A bioprinter's dosing head slides sideways on two parallel rods, one 30 mm above the other, that stick out from a lifting carriage like a shelf bracket. Design the rod. Its root is held in a plastic block that can take up to 36 mm of it, and its free end in a plastic cap that can take up to 20 mm; the facing sides of block and cap are 172 mm apart. The head weighs 5 N, runs on linear ball bushings chosen to suit the rod, and its middle travels as far as 153.5 mm from the block. Sag should stay below 0.3 mm even if the rods share no stiffness, and the arm must stay light because a small screw lifts it. The yearly need is 100, for use on a clean laboratory bench.

Ball bushings run on points, so the rod has to be hardened. Hardened and ground shaft steel comes finished to diameter. It is too hard for a common toothed saw, so it is cut to length with an abrasive wheel and its chamfers are ground; that is all that is left to do.

Sag sets the diameter. Each rod carries 2.5 N at 153.5 mm. At 6 mm diameter the second moment is 63.6 mm⁴, and 2.5 × 153.5³ / (3 × 205,000 × 63.6) = 0.23 mm. A 5 mm rod would sag 0.48 mm and miss the limit. An 8 mm rod would be stiffer but weighs 87 g against 49 g. Stress is no issue: 384 N mm over 21.2 mm³ is 18 MPa.

The length is 220 mm: 35 mm in the block, 172 mm free and 13 mm in the cap. The long grip at the root spreads the bending moment over the plastic. Both ends have a 0.4 mm chamfer, which leads the rod into its tight seats and past the balls of the bushings.

The model, in CadQuery:

```python
"""X rod."""

import cadquery as cq

LEAD_IN = 0.4
ROD_D = 6
X_ROD_L = 220

d = ROD_D
length = X_ROD_L

c = LEAD_IN
result = cq.Workplane("XY").circle(d / 2).extrude(length).faces("<Z or >Z").edges().chamfer(c)
```
